- Job: tie the left and right corner blocks of a quadcopter's frame together. One design serves front and rear, 300 a year.
- Datum: middle of the beam's underside.
- Corner blocks: their mouths stand 112 mm to each side. From each, a solid tongue 25.2 wide, 34.2 high and 65 long enters the beam.
- Tongue threads, M6, each side: from outside at 60 and 100 mm, 27 mm up; from below at 57 and 102 mm.
- At the front, two ribs bear on the forward face at ±70 mm. Their M4 cap screws come from behind, 16 and 33 mm up, and clamp through the tongues.
- At the rear, M4 screws come down through spacers at ±76 mm.
- Decks and spacers need the top at 46 mm.
- Load: 530 N of rotor thrust at each end, acting 652 mm outboard of the side beams, which carry the payload.
- Outdoors, wet.

The beam sees 530 × 0.652 = 346 N m between the tongues. A closed box suits that, and a sawn extrusion in 6061-T6 gives it without welding.

The section is 32 × 46 mm and 224 mm long, with 3 mm sides, a 5 mm floor and a 6 mm roof. Its modulus is about 6,800 mm³, so the stress is about 51 MPa. The thick roof holds the M4 threads for the spacers.

The inside is 26 × 35 mm. That leaves each tongue 0.8 mm of play for the extrusion's scatter, while screws draw it onto the floor and one wall. Small round grooves in the inner corners clear the tongue's edges. Epoxy can go in through the roof's tapped holes.

For the ribs, the front wall has 4.5 mm holes and the rear wall 8 mm holes. The 7 mm screw heads pass the rear wall and bear on the solid tongue, so they can't crush the box. All holes are made in a jig, and it is anodised.

The part in build123d (millimetres):

```python
"""Cross beam."""

import math
from build123d import *

SIDES = (-1, 1)
BEAM_W, BEAM_H, BEAM_WALL, BEAM_FLOOR, BEAM_ROOF = 32, 46, 3, 5, 6
BEAM_Z = 572
BOLT_Z = BEAM_Z + 27
CROSS_FLOOR_BOLTS = (57, 102)
CROSS_X = {1: 322, -1: -305}
CROSS_HALF = 112
CROSS_BOLTS = (60, 100)
RIB_Y = 70
RIB_BOLTS = (588, 605)
RIB_WELL = 8
DECK_PROP = (CROSS_X[-1], 76)  # a spacer on each side carries the battery's socket on the cross beam
Y = Vector(0, 1, 0)
Z = Vector(0, 0, 1)
FOOTED = (Align.CENTER, Align.CENTER, Align.MIN)
CUT = Mode.SUBTRACT
CLEAR = {3: 3.4, 4: 4.5, 5: 5.5, 6: 6.6, 8: 9}


def spot(plane, x, y=0, z=0):
    return plane.from_local_coords((x, y, z))


def outline(points):
    """A polygon whose corners (x, y, radius) are rounded."""
    with BuildSketch(mode=Mode.PRIVATE) as sketch:
        Polygon(*[p[:2] for p in points], align=None)
        for radius in {p[2] for p in points if len(p) > 2}:
            corners = [Vector(*p[:2]) for p in points if tuple(p[2:]) == (radius,)]
            fillet([v for v in sketch.vertices() if any((Vector(v) - c).length < 1e-4 for c in corners)], radius)
    face = sketch.sketch.face()
    return face if face.normal_at().Z > 0 else -face


def prism(points, start, stop, plane=Plane.XY, mode=Mode.ADD):
    extrude(plane.offset(start) * outline(points), stop - start, dir=plane.z_dir, mode=mode)


def block(x, y, z, radius=0, plane=Plane.XY, mode=Mode.ADD):
    corner = (radius,) if radius else ()
    prism([(x[0], y[0], *corner), (x[1], y[0], *corner), (x[1], y[1], *corner), (x[0], y[1], *corner)], *z, plane, mode)


def pegs(points, along, d, length, mode=Mode.ADD):
    with Locations(*[Plane(p, z_dir=along).location for p in points]):
        Cylinder(d / 2, length, align=FOOTED, mode=mode)


def holes(points, along, d, depth):
    pegs(points, along, d, depth, CUT)


def pair(half):
    return (-half, half)


def beam_section(start, stop, plane):
    across, up = pair(BEAM_W / 2 - BEAM_WALL), (BEAM_FLOOR, BEAM_H - BEAM_ROOF)
    block(pair(BEAM_W / 2), (0, BEAM_H), (start, stop), 1.5, plane)
    block(across, up, (start, stop), 0, plane, CUT)
    holes([spot(plane, math.copysign(abs(y) - 0.5, y), z + dz, start) for y in across for z, dz in zip(up, (0.5, -0.5))], plane.z_dir, 2.4, stop - start)  # the tongues' corners run clear


with BuildPart() as beam:
    beam_section(-CROSS_HALF, CROSS_HALF, Plane.YZ)
    holes([(s * x, -BEAM_W / 2, BOLT_Z - BEAM_Z) for x in CROSS_BOLTS for s in SIDES], Y, CLEAR[6], BEAM_W)
    holes([(s * x, 0, 0) for x in CROSS_FLOOR_BOLTS for s in SIDES], Z, CLEAR[6], BEAM_FLOOR)
    holes([(x, 0, BEAM_H) for x in pair(DECK_PROP[1])], -Z, 4, BEAM_ROOF)
    for side, d in zip(SIDES, (CLEAR[4], RIB_WELL)):  # the heads of the ribs' screws pass the rear wall and bear on the tongues
        holes([(x, side * BEAM_W / 2, z - BEAM_Z) for x in pair(RIB_Y) for z in RIB_BOLTS], Y * -side, d, BEAM_WALL)

result = beam.part
```
